- Fills the gap between a standing figure's right thigh and pelvis shells, and must read as a dark hip joint.
- Datum: the leg tube's axis, and the underside of the plate on top of the leg.
- Straight ahead of the tube, the gap runs from 102 to 37 mm below the plate.
- Tube: 50 mm across, with M3 threads in its front 36 and 104 mm down.
- The pelvis shell rests on this part and is screwed to it 62 mm inboard, 78 mm ahead and 11 mm down. Someone may lean on it with 50 N.
- An 8 mm cable leaves the tube on its inboard side, 76 mm down, and rises towards the middle.
- The thigh's shell leaves 65 mm outboard, 90 mm inboard and 100 mm in front.
- It is fitted from the front with the leg standing. 10 a year.

Two jobs meet here: a shape to look at, and a firm point for the pelvis shell. Sintered PA12 gives both in one piece, and at ten a year no mould would pay.

The body is a rounded hollow with 2.5 mm walls. It ends 12 mm behind the tube's axis and is open there, so it slides on from the front. Two M3 screws in deep wells fix it to the tube, 68 mm apart, so it can't nod.

Round bosses with flat ends, 10 mm across, would meet the round tube only along the upright line of those screws, and the part could turn about it. A push of 50 N at the pelvis screw, 62 mm to the side, turns it with 3100 N mm. The screw heads are 5.5 mm across, so each would have to hold 3100 / (2 × 2.75) = 560 N at its very rim, which crushes the nylon. So each boss is a block 30 mm wide and 12 mm high, from the front wall to the tube, with its end hollowed to the tube's 25 mm radius. The screws then stop the turn in shear, with 3100 / (2 × 25) = 62 N each. The height leaves 2.7 mm of nylon above and below each screw's 6.6 mm well.

In the gap sits a round hub, 42 mm across and 32 mm long, turned about 30° outwards. A 2 mm recess with a button in the middle makes it look like a joint's end cap. For the pelvis shell a solid block reaches forward to the given face, with a 2.3 mm pilot hole, 11 mm deep, for a tapping screw. The inboard rear edge is cut away from 90 mm down to the top, so the cable passes freely. It is painted black.

The model, in build123d:

```python
"""Right hip filler.

The tube's axis stands at x = 0, y = 28, and the underside of the plate lies at z = 1216. Ahead is -y, and inboard is +x.
The left one is built first, and then mirrored.
"""

import math
from bisect import bisect
from functools import cache
from itertools import accumulate
from build123d import *

FRONT = (0, -1, 0)
UP = (0, 0, 1)
PILOT = {2.2: 1.7, 2.9: 2.3}  # for tapping screws in nylon
WALL = 2.5
BOSS_D = 10
GRIP = 4
WELL_D = 6.6
WELL_HOLE = 3.6
LEG_X = 102
LEG_Y = 28
TUBE_D = 50
LEG_CABLE_Z = 1140
HIP_SCREWS = (1112, 1180)
PELVIS_Z = 1216
HIP = [(1050, -62, 50, -52, 70, 2.3, 2.3, 20), (1090, -73, 58, -62, 76, 2.3, 2.3, 20), (1140, -74, 56, -58, 76, 2.3, 2.3, 20), (1180, -74, 50, -48, 76, 2.3, 2.3, 20), (1204, -70, 42, -38, 72, 2.3, 2.3, 20)]
PELVIS_SCREWS = (40, 1205)
ON, UNDER = (Align.CENTER, Align.CENTER, Align.MIN), (Align.CENTER, Align.CENTER, Align.MAX)
FAR = 400


def seat(at, way=UP, x=None):
    """A place whose z points along way."""
    return Location(Plane(at, z_dir=way, x_dir=x))


def block(x, y, z, mode=Mode.ADD):
    """A box from and to."""
    with Locations((min(x), min(y), min(z))):
        Box(*(abs(b - a) for a, b in (x, y, z)), align=Align.MIN, mode=mode)


def posts(d, height, points, way=UP, mode=Mode.ADD):
    with Locations(*(seat(p, way) for p in points)):
        Cylinder(d / 2, height, align=ON, mode=mode)


def holes(d, depth, points, way=UP):
    """Holes into a face that looks along way."""
    with Locations(*(seat(p, way) for p in points)):
        Cylinder(d / 2, depth, align=UNDER, mode=Mode.SUBTRACT)


def section(z, x0, x1, y0, y1, front, back, mid, count, relief, crowd):
    """A closed curve at height z. Its front stands out by the relief, and its points crowd there."""
    fine = []
    for k in range(481):
        s, c = math.sin(k * math.tau / 480), math.cos(k * math.tau / 480)
        power, depth = (2 / back, y1 - mid) if c > 0 else (2 / front, y0 - mid)
        fine.append(((x0 + x1) / 2 + (x1 - x0) / 2 * math.copysign(abs(s) ** power, s), mid + depth * abs(c) ** power))
    run, points = [0, *accumulate(map(math.dist, fine, fine[1:]))], []
    for k in range(count):
        s = run[-1] * (k / count + crowd * math.sin(k * math.tau / count) / math.tau)
        i = bisect(run, s) - 1
        x, y = (a + (b - a) * (s - run[i]) / (run[i + 1] - run[i]) for a, b in zip(fine[i], fine[i + 1]))
        points.append(Vector(x, y - (relief(x, z) * min((mid - y) / (mid - y0) * 1.3, 1) if relief and y < mid else 0), z))
    return Wire([Edge.make_spline(points, periodic=True, parameters=list(range(count + 1)))])


def even(rows, step):
    """Rows at even steps, on curves that pass through the given ones and never overshoot them."""
    steps = [math.hypot(b[0] - a[0], max(abs(v - u) for u, v in zip(a[1:5], b[1:5]))) for a, b in zip(rows, rows[1:])]
    rates = [[(v - u) / h for u, v in zip(a, b)] for a, b, h in zip(rows, rows[1:], steps)]
    slopes = [rates[0], *([2 * p * q / (p + q) if p * q > 0 else 0 for p, q in zip(a, b)] for a, b in zip(rates, rates[1:])), rates[-1]]
    out, count = [], max(round(sum(steps) / step), 6)
    for i in range(count):
        s, k = i * sum(steps) / (count - 1), 0
        while k < len(steps) - 1 and s > steps[k]:
            s, k = s - steps[k], k + 1
        t, h = s / steps[k], steps[k]
        out.append([(1 + 2 * t) * (1 - t) ** 2 * a + t * (1 - t) ** 2 * h * p + t * t * (3 - 2 * t) * b + t * t * (t - 1) * h * q for a, b, p, q in zip(rows[k], rows[k + 1], slopes[k], slopes[k + 1])])
    return out


def body(rows, step=20, count=24, relief=None, crowd=0):
    """A smooth solid through rows."""
    return Solid.make_loft([section(*row, count, relief, crowd) for row in even(rows, step)])


def room(rows, step=20, wall=WALL, shut=()):
    """The hollow inside body(rows). It runs out of both ends, but for those in shut: 0 the bottom, -1 the top."""
    inner = []
    for k, row in enumerate(rows):
        a, b = rows[max(k - 1, 0)], rows[min(k + 1, len(rows) - 1)]
        inner.append([row[0], *(row[i] + wall * math.hypot(1, (b[i] - a[i]) / (b[0] - a[0])) * (1 if i % 2 else -1) for i in range(1, 5)), *row[5:]])
    for end, way in ((0, -1), (-1, 1)):
        if end in shut:
            inner[end] = [rows[end][0] - way * (wall + 0.5), *rows[end][1:]]
        else:
            inner[end][0] += way
    return body(inner, step)


def shell(outside, inside, fixings=(), pilots=()):
    """A hollow body. Each fixing (point on the frame, way out) has a boss and a screw well; each pilot a boss for a tapping screw."""
    bosses = [Solid.make_cylinder(BOSS_D / 2, FAR, Plane(at, z_dir=way)) for at, way in (*fixings, *pilots)]
    with BuildPart() as hollow:
        add(outside)
        add(inside.cut(*bosses) if bosses else inside, mode=Mode.SUBTRACT)
        if fixings:
            add([well(at, way) for at, way in fixings], mode=Mode.SUBTRACT)
        for at, way in pilots:
            posts(PILOT[2.9], 14, [at], way, Mode.SUBTRACT)
    return hollow.part


def well(at, way):
    hole = Solid.make_cylinder(WELL_HOLE / 2, 2 * GRIP + 2, Plane(Vector(at) - Vector(way) * GRIP, z_dir=way))
    return hole.fuse(Solid.make_cylinder(WELL_D / 2, FAR, Plane(Vector(at) + Vector(way) * GRIP, z_dir=way)))


def trimmed(shape, keep, *cuts, lying=Location()):
    """The piece of a shell that lies in keep, less the cuts."""
    with BuildPart() as piece:
        add(shape)
        add(keep, mode=Mode.INTERSECT)
        for cut in cuts:
            add(cut, mode=Mode.SUBTRACT)
        add(lying * piece.solids().sort_by(SortBy.VOLUME)[-1], mode=Mode.REPLACE)
    return piece.part


def mirrored(shape):
    with BuildPart() as piece:
        add(shape.mirror(Plane.YZ))
    return piece.part


def slab(y0, y1):
    return Solid.make_box(2 * FAR, y1 - y0, 2600, Plane((-FAR, y0, -FAR)))


def on_tube(heights, side):
    return [((0, LEG_Y + side * TUBE_D / 2, z), (0, side, 0)) for z in heights]


HIP_PAD_Y = -50
SADDLE = (30, 12)  # width and height of the blocks that sit on the tube and keep the part from turning


@cache
def make_left_hip_insert():
    pad_x, pad_z = PELVIS_SCREWS[0] - LEG_X, PELVIS_SCREWS[1]
    hub = Plane((20, -16, 1160), z_dir=(0.6, -1, 0.1))
    width, height = SADDLE
    saddles = [Solid.make_box(width, FAR, height, Plane((-width / 2, LEG_Y - FAR, z - height / 2))) for z in HIP_SCREWS]  # they take in the round bosses
    with BuildPart() as piece:
        add(trimmed(shell(body(HIP, 25), room(HIP, 25).cut(*saddles), on_tube(HIP_SCREWS, -1)), slab(-FAR, 40)))
        holes(TUBE_D, FAR, [(0, LEG_Y, PELVIS_Z)])  # hollows the saddles to the tube
        block((pad_x - 6, pad_x + 10), (HIP_PAD_Y, -4), (pad_z - 14, pad_z + 6))
        holes(PILOT[2.9], 11, [(pad_x, HIP_PAD_Y, pad_z)], FRONT)
        block((-90, -50), (12, 50), (LEG_CABLE_Z - 14, PELVIS_Z), Mode.SUBTRACT)  # for the cables
        with Locations(hub):
            Cylinder(21, 32, align=ON)
        with Locations(hub.offset(32)):
            Cylinder(16, 2, align=UNDER, mode=Mode.SUBTRACT)
            Cylinder(7, 2, align=UNDER)
    return piece.part


@cache
def make_right_hip_insert():
    return mirrored(make_left_hip_insert())


result = make_right_hip_insert()
```
